A folding warning triangle stands on one flat member that joins its lower side to the leg hinges. Positions are from the left pivot, along the line between the pivots.

- The ABS lower side lies on its front. It has 5 mm pegs at 40 and 365 mm and a 4 mm rivet at 390 mm, all 4 mm above the line.
- A 5 mm pivot rivet passes through at 0.
- At 405 mm, 10 mm washers and a setting tool must pass from behind.
- A hinge block sits at each end, 11 mm outboard of the pivot at 0 or 405 mm and 25 mm below the line, leaning 14° down outward. It is 9.6 mm high and reaches 11 mm further out. It has a 1.75 mm slit with ribs 1.55 mm apart, and a socket 4.15 mm wide at its outer face.
- Each block carries 13.5 N.
- Nothing may hang more than 55 mm below the line.
- Weight low down helps against wind.
- Storage is at −20 to +65 °C, use on wet roads.
- 300,000 a year.

Weight is welcome here, so the bar is DC01 steel, 1.5 mm thick and 44 mm deep, about 0.23 kg. A compound die pierces and blanks it in one stroke, and black electrocoat brings it to the 1.55 mm between the block's ribs.

The ABS part grows up to 1.4 mm more than the steel over 390 mm. The left pivot and near peg therefore get round holes, while the far peg and the rivet get slots with 3 mm of run. A 12.5 mm hole at the right pivot lets washers and tool through.

Each end has a tang that tapers to 4 mm and passes through the hinge block. Its tip is staked to 6 mm wide, which locks the block without another fastener. The lower edge is 32 mm below the pivot line, well inside the 55 mm allowed.

CAD program (FreeCAD, mm):

```python
"""Base bar. x = 0 is midway between the pivots, so the left pivot is at x = -SIDE / 2; y is up from the line between them."""

from math import cos, radians, sin, tan
import FreeCAD as App
import Part
from FreeCAD import Vector

SIDE = 405  # between the pivots, equilateral
PIVOT_Z = 105
TIE_X, TIE_Y, TIE_HOLE = SIDE - 15, 4, 4.2  # the rivet that holds the ABS lower side to the bar; TIE_X is from the left pivot
PEG_PITCH = 325
PEG_D = 5
BAR_L, BAR_BELOW, BAR_FOOT_X, BAR_SHOULDER = 450, 32, 204, -2
BAR_T, BAR_ABOVE, BAR_R = 1.5, 12, 0.75
BAR_HOLES = [(-SIDE / 2, 0, 5.2), (-PEG_PITCH / 2, TIE_Y, PEG_D + 0.5), (SIDE / 2, 0, 12.5)]  # the last lets the riveting tool in
BAR_SLOTS, SLOT_RUN = [(PEG_PITCH / 2, TIE_Y, PEG_D + 0.5), (TIE_X - SIDE / 2, TIE_Y, TIE_HOLE)], 3  # the ABS lower side grows 1.4 more in a hot boot
TANG_W, TANG_PROUD, STAKE_W, STAKE_H = 4, 1.8, 6, 1.2
HINGE_X, HINGE_Z, HINGE_TILT = 213.5, PIVOT_Z - 25, 14
BLOCK_H = 9.6
BLOCK_IN = 14
BLOCK_OUT = 11
SLOT_DRAFT = 1.2
TANG_ROOT = TANG_W + 2 * BLOCK_OUT * tan(radians(SLOT_DRAFT))
BAR_HINGE = App.Placement(Vector(HINGE_X, HINGE_Z - PIVOT_Z, 0), App.Rotation(Vector(0, 0, 1), -HINGE_TILT))
LEFT_HINGE = App.Placement(Vector(-HINGE_X, HINGE_Z - PIVOT_Z, 0), App.Rotation(Vector(0, 0, 1), 180 + HINGE_TILT))


def bar_outline(proud):
    """Each end has a tapered tang that passes through the hinge block and stands proud of it."""
    end, h, r, t = BAR_L / 2, BLOCK_H / 2, TANG_ROOT / 2, TANG_W / 2
    over = (end - HINGE_X - h * sin(radians(HINGE_TILT))) / cos(radians(HINGE_TILT))
    seat = [(over, h), (0, h), (0, r), (BLOCK_OUT + proud, t), (BLOCK_OUT + proud, -t), (0, -r), (0, -h), (-BLOCK_IN / 2, -h)]
    half = [Vector(end - (BAR_ABOVE - BAR_SHOULDER) * tan(radians(30)), BAR_ABOVE, 0), Vector(end, BAR_SHOULDER, 0),
            *[BAR_HINGE.multVec(Vector(x, y, 0)) for x, y in seat], Vector(BAR_FOOT_X, -BAR_BELOW, 0)]
    return half[::-1] + [Vector(-p.x, p.y, 0) for p in half]


def round_corners(solid, radius):
    """Fillet the edges that run along z."""
    upright = [e for e in solid.Edges if abs(e.Vertexes[0].Z - e.Vertexes[-1].Z) > BAR_T / 2]
    return solid.makeFillet(radius, upright)


def slot(x, y, w):
    """A round-ended slot along x, SLOT_RUN between the end centres."""
    a, r = SLOT_RUN / 2, w / 2
    p1, p2 = Vector(x - a, y - r, 0), Vector(x + a, y - r, 0)
    p3, p4 = Vector(x + a, y + r, 0), Vector(x - a, y + r, 0)
    wire = Part.Wire([
        Part.LineSegment(p1, p2).toShape(),
        Part.Arc(p2, Vector(x + a + r, y, 0), p3).toShape(),
        Part.LineSegment(p3, p4).toShape(),
        Part.Arc(p4, Vector(x - a - r, y, 0), p1).toShape(),
    ])
    return Part.Face(wire).extrude(Vector(0, 0, BAR_T))


staked = True

points = bar_outline(STAKE_H if staked else TANG_PROUD)
bar = Part.Face(Part.makePolygon(points + [points[0]])).extrude(Vector(0, 0, BAR_T))
bar = round_corners(bar, BAR_R)

if staked:
    for hinge in (BAR_HINGE, LEFT_HINGE):
        head = Part.makeBox(STAKE_H, STAKE_W, BAR_T, Vector(BLOCK_OUT, -STAKE_W / 2, 0))
        head = round_corners(head, 0.4)
        head.Placement = hinge.multiply(head.Placement)
        bar = bar.fuse(head).removeSplitter()

for x, y, d in BAR_HOLES:
    bar = bar.cut(Part.makeCylinder(d / 2, BAR_T, Vector(x, y, 0)))

for x, y, w in BAR_SLOTS:
    bar = bar.cut(slot(x, y, w))

result = bar
Part.show(result)
```
